This plate closes the drive end of a sprue granulator's chamber. Positions are (across, up) in mm from the rotor's axis.

- Two walls, outer faces at ±170: M10 threads at (±157.5, −60) and (±157.5, −125), 8 mm dowels at (±157.5, −92).
- Fixed cutter block: M10 threads at (150, 20), (150, 85), (115, 25); dowels at (75, 12), (150, 52). Cutters run 0.4 mm from the rotor.
- The opposite block swings out. An M12 × 1 sensor at (−120, 10) faces its end.
- Bearing housing: 100 mm spigot, four M8 screws on a 120 mm circle, up to 10 kN.
- An M16 pin at (−113, −113) takes the gearbox's 2.5 kN, 41 mm outside the plate.
- The feed box rests on the top edge, at +105. A bin slides below −150.
- M10 eye bolts lift the chamber.
- Inside: plastic dust.
- 300 a year.

Bearing, walls, cutter block and gearbox pin all take their places from this plate, so I mill it from S235 and paint it. It measures 340 × 254 × 22 mm.

The 100 mm bore carries the bearing housing's spigot. At 10 kN the pressure is 10,000 / (100 × 22) = 4.5 MPa.

Seven counterbored M10 holes hold the walls and the fixed block. Their 11 mm clearance would let these shift by 0.5 mm, more than the whole cutting gap. Four dowels therefore set the position, pressed into 7.98 mm holes.

The housing's M8 threads are 15 mm deep. In 22 mm of plate, their drilled holes end about 1 mm short of the chamber, so no dust gets out through them. The gearbox pin's M16 thread uses the full thickness.

The swinging block gets no screws here, only the sensor's threaded hole. Two M10 threads for eye bolts stand in the top edge, 95 mm either side of the axis, with 6 mm of metal on each side.

The part in OpenSCAD (millimetres):

```openscad
// Drive end plate.

$fn = 96;

HOUSING_SPIGOT = 100;
HOUSING_PCD = 120;
CASE_HALF = 170;
BLOCK_H = 105;
WALL_H = 149;
WALL_T = 25;
END_T = 22;
WALL_Y = CASE_HALF - WALL_T / 2;
WALL_SCREWS = [for (s = [-1, 1], z = [-60, -125]) [s * WALL_Y, z]];
WALL_DOWELS = [for (s = [-1, 1]) [s * WALL_Y, -92]];
BLOCK_SCREWS = [[150, 20], [150, 85], [115, 25]];
BLOCK_DOWELS = [[75, 12], [150, 52]];
SENSOR_AT = [-120, 10];
SENSOR_THREAD = 12;
FITTING_THREAD = [8, 15];
DOWEL_SEAT = 7.98;
LIFTING_Y = [-95, 95];  // for eye bolts M10, DIN 580, which lift the chamber alone
ARM_L = 160;
ARM_ANGLE = 225;
PIN_THREAD = 16;
PITCH = [[8, 1.25], [10, 1.5]];
CLEAR = 11;     // M10
CAP_HEAD = 16;  // M10
eps = 0.01;

function polar(radius, angle) = radius * [cos(angle), sin(angle)];

function bolt_circle(diameter, start = 45) =
    [for (k = [0:3]) polar(diameter / 2, start + 90 * k)];

// Places children on the outer face, with +z out of it.
module on_x(points)
    for (p = points)
        translate([0, p[0], p[1]])
            rotate([0, 90, 0])
                children();

module drill(d, depth)
    translate([0, 0, -depth])
        cylinder(d = d, h = depth + eps);

// A blind thread over a tap drill that goes three pitches further.
module tap(d, depth) {
    pitch = lookup(d, PITCH);
    core = d - pitch;
    deep = depth + 3 * pitch;
    rotate_extrude()
        polygon([
            [0, eps],
            [0, -deep - 0.3 * core],
            [core / 2, -deep],
            [core / 2, -depth],
            [d / 2, -depth],
            [d / 2, eps]
        ]);
}

module counterbore(sink, depth) {
    drill(CLEAR, depth);
    drill(CAP_HEAD + 1, sink);
}

// x = 0 is the outer face.
module end_plate()
    difference() {
        translate([-END_T, 0, 0])
            rotate([90, 0, 90])
                linear_extrude(END_T)
                    difference() {
                        translate([-CASE_HALF, -WALL_H])
                            square([2 * CASE_HALF, WALL_H + BLOCK_H]);
                        circle(d = HOUSING_SPIGOT);
                    }
        on_x(concat(WALL_SCREWS, BLOCK_SCREWS))
            counterbore(END_T / 2, END_T + eps);
        on_x(concat(WALL_DOWELS, BLOCK_DOWELS))
            drill(DOWEL_SEAT, END_T + eps);
        on_x(bolt_circle(HOUSING_PCD))
            tap(FITTING_THREAD[0], FITTING_THREAD[1]);
        for (y = LIFTING_Y)
            translate([-END_T / 2, y, BLOCK_H])
                tap(10, 20);
    }

difference() {
    end_plate();
    on_x([polar(ARM_L, ARM_ANGLE)])
        drill(PIN_THREAD, END_T + eps);
    on_x([SENSOR_AT])
        drill(SENSOR_THREAD, END_T + eps);
}
```
